A gear motor low in a hollow post drives the chain of a wafer loader at the post's top. We need the upright shaft between them, 20 a year.

Heights are from the underside of the top bearing, a 6000 (10 × 26 × 8 mm):
- **Coupling:** its top face is 333 mm below. It has a 10 mm bore, 18 mm deep, and an M4 set screw 342 mm below.
- **Sprocket:** 10 mm bore, from 8 to 36 mm above, standing on the bearing's inner ring. Its M4 set screw is 32 mm above, and the chain pulls 24 mm above.

Both screws are tightened from the same side. The shaft goes in from above with the bearing already on it, through a 14 mm hole. There is no other bearing below; the coupling steadies the foot.

The motor gives at most 1.75 N·m at 10 rpm, which is 120 N in the chain. The place is dry, in a clean room, and the shaft should need no oil.

Stainless 303 turns well and won't rust in a dry, unoiled post. The shaft starts as 12 mm ground bar, so only its ends are turned.

- **Body:** 12 mm, which passes the 14 mm hole with 1 mm all round. Its two shoulders do the locating: the lower one stands on the coupling, and the upper one carries the bearing.
- **Bearing journal:** 10.01 mm, a light press fit. The ends are 9.98 mm, so the bearing slides over the upper one before it is pressed on, and coupling and sprocket go on by hand.
- **Flats:** about 1 mm deep, 14 mm long below and 8 mm above, milled on the same side for the two set screws. The screws can't slip round, and any burr stays clear of the bores.
- **Length:** 386 mm, flush with the sprocket's top.

The chain pulls 20 mm above the bearing's middle: 120 N × 20 mm / 98 mm³ = 24 MPa in bending. Torsion adds 1,750 N·mm / 196 mm³ = 9 MPa. Both are low for this steel.

CAD program (CadQuery, mm):

```python
"""Drive shaft."""

import cadquery as cq

LEAD_IN = 0.5  # chamfer on turned ends and bores
POST_TOP = 861
CROSS_HEAD_H = 49
BEAM_Z = POST_TOP + CROSS_HEAD_H
MOTOR_Z = 534
SHAFT_D = 10
SHAFT_BODY = 12
SHAFT_FOOT = MOTOR_Z + 18
BEARING_W = 8
BEARING_JOURNAL = SHAFT_D + 0.01
COUPLING_ENDS = (-14, 17)
SHAFT_FLAT = 4
CHAIN_Z = 926
SPROCKET_HUB = 12
SHAFT_L, SHAFT_SHOULDER = CHAIN_Z + SPROCKET_HUB - SHAFT_FOOT, BEAM_Z - BEARING_W - SHAFT_FOOT
SHAFT_FLATS = ((0, 14), (SHAFT_L - 8, SHAFT_L))


def make_drive_shaft():
    """Its shoulders stop on the coupling and under the bearing; the bearing's journal is m5.

    z runs up from the shaft's foot, 350 below the bearing's underside.
    POST_TOP, BEAM_Z, MOTOR_Z, SHAFT_FOOT and CHAIN_Z are heights over the floor.
    """
    shaft = (
        cq.Workplane("XY")
        .circle((SHAFT_D - 0.02) / 2)
        .extrude(COUPLING_ENDS[1])
        .faces(">Z")
        .workplane()
        .circle(SHAFT_BODY / 2)
        .extrude(SHAFT_SHOULDER - COUPLING_ENDS[1])
        .faces(">Z")
        .workplane()
        .circle(BEARING_JOURNAL / 2)
        .extrude(BEARING_W)
        .faces(">Z")
        .workplane()
        .circle((SHAFT_D - 0.02) / 2)
        .extrude(SHAFT_L - SHAFT_SHOULDER - BEARING_W)
        .faces("<Z or >Z")
        .edges()
        .chamfer(LEAD_IN)
    )
    for start, end in SHAFT_FLATS:
        shaft = shaft.cut(
            cq.Workplane("XY", origin=(SHAFT_FLAT, 0, start))
            .box(SHAFT_D - SHAFT_FLAT, 2 * SHAFT_D, end - start, centered=(False, True, False))
        )
    return shaft


result = make_drive_shaft()
```
